This piece hangs a line sensor under the nose of a small classroom robot, and offers pupils a place for a sensor of their own higher up. Datum: the front face of the frame's front channel, its lower edge and its middle.

- The channel is 1.5 mm thick, with 3.7 mm holes 8 mm to each side, at heights 8 and 24 mm. The kit's fasteners grip 3.0 mm in all; their rounded heads, 7.9 mm wide and 2.0 mm high, lie in front.
- The sensor hangs on two M3 screws with 8 mm spacers, 8 mm ahead of the datum and 8 mm to each side. The spacers seat at height 0.
- The sensor weighs under 20 g, centred 19 mm ahead.
- Kit holes (3.7 mm at 8 mm pitch) are wanted up to a height of 50 mm or more.
- A gripper sweeps a 28.2 mm radius about a cross axis 32 mm ahead and 31 mm high.
- Pupils handle it, so free corners are rounded. 10,000 a year.

The fasteners' 3.0 mm grip less the channel's 1.5 mm leaves 1.5 mm for this piece. I make it from 5052-H32 aluminium, which takes a bend of 1.5 mm inside radius, in a progressive die that pierces all the holes.

The web is 24 mm wide and 64 mm tall, with three columns of seven holes. The lowest rows meet the channel's, and the top row stands at 56 mm.

The lower edge is bent forward into a 12 mm flange. Its outer face lies at height 0 and its holes 8 mm ahead, just where the spacers seat. The sensor's 0.2 N bends it by only about 4 N mm, so strength doesn't set the thickness. The upper edge has the same flange, which gives three more holes facing up.

The web's front face stays 30.5 mm from the gripper's axis, and both flanges pass above and below its sweep. The fasteners' heads at height 24 mm come nearer, to 28.8 mm from the axis, and clear the sweep by 0.6 mm. The flanges' free corners have a 4 mm radius.

The model, in build123d:

```python
"""Upright. z = 0 is the face that lies on the channel; +z points ahead and +y up, and y = 0 is at height 32."""

from typing import NamedTuple
from build123d import *

GRID, HOLE, SHEET, BEND_R, CORNER_R = 8, 3.7, 1.5, 1.5, 4
FLANGE = 12                                  # outside height of a flange with one row of holes


def row(count):
    """Places of a centred row of grid holes."""
    return [(k - (count - 1) / 2) * GRID for k in range(count)]


def field(columns, rows):
    return [(x, y, HOLE) for x in row(columns) for y in row(rows)]


class Fold(NamedTuple):
    """A perforated sheet with its outer face on z = 0 and flanges that rise at its two y edges."""
    length: float
    edges: tuple
    flanges: tuple
    holes: list
    flange_holes: list = []                  # x, height above the outer face
    windows: list = []                       # x, y, length, width
    corner: float = CORNER_R


def flanged(columns, rows):
    half = (rows + 1) * GRID / 2
    return Fold(columns * GRID, (-half, half), (FLANGE, FLANGE), field(columns, rows), [(x, GRID) for x in row(columns)])


UPRIGHT = flanged(3, 7)
fold = UPRIGHT

(y0, y1), (h0, h1) = fold.edges, fold.flanges
with BuildPart() as part:
    with BuildSketch(Plane.YZ) as section:
        with Locations((y0, 0)):
            Rectangle(y1 - y0, SHEET, align=Align.MIN)
        for y, height in ((y0, h0), (y1 - SHEET, h1)):
            if height:
                with Locations((y, 0)):
                    Rectangle(SHEET, height, align=Align.MIN)
        for y, inward, height in ((y0, 1, h0), (y1, -1, h1)):
            if height:
                fillet(section.vertices().sort_by_distance((y + inward * SHEET, SHEET, 0))[0], BEND_R)
                fillet(section.vertices().sort_by_distance((y, 0, 0))[0], BEND_R + SHEET)
    extrude(amount=fold.length / 2, both=True)
    tips = [(y0 + SHEET / 2, h0) if h0 else (y0, SHEET / 2), (y1 - SHEET / 2, h1) if h1 else (y1, SHEET / 2)]
    fillet([part.edges().sort_by(lambda edge: (edge.center() - Vector(end * fold.length / 2, y, z)).length)[0] for end in (-1, 1) for y, z in tips], fold.corner)
    with BuildSketch():
        for x, y, diameter in fold.holes:
            with Locations((x, y)):
                Circle(diameter / 2)
        for x, y, length, width in fold.windows:
            with Locations((x, y)):
                RectangleRounded(length, width, 0.8)
    extrude(amount=SHEET, mode=Mode.SUBTRACT)
    if fold.flange_holes:
        with BuildSketch(Plane.XZ):
            with Locations(*fold.flange_holes):
                Circle(HOLE / 2)
        extrude(amount=y1 - y0, both=True, mode=Mode.SUBTRACT)

result = part.part
```
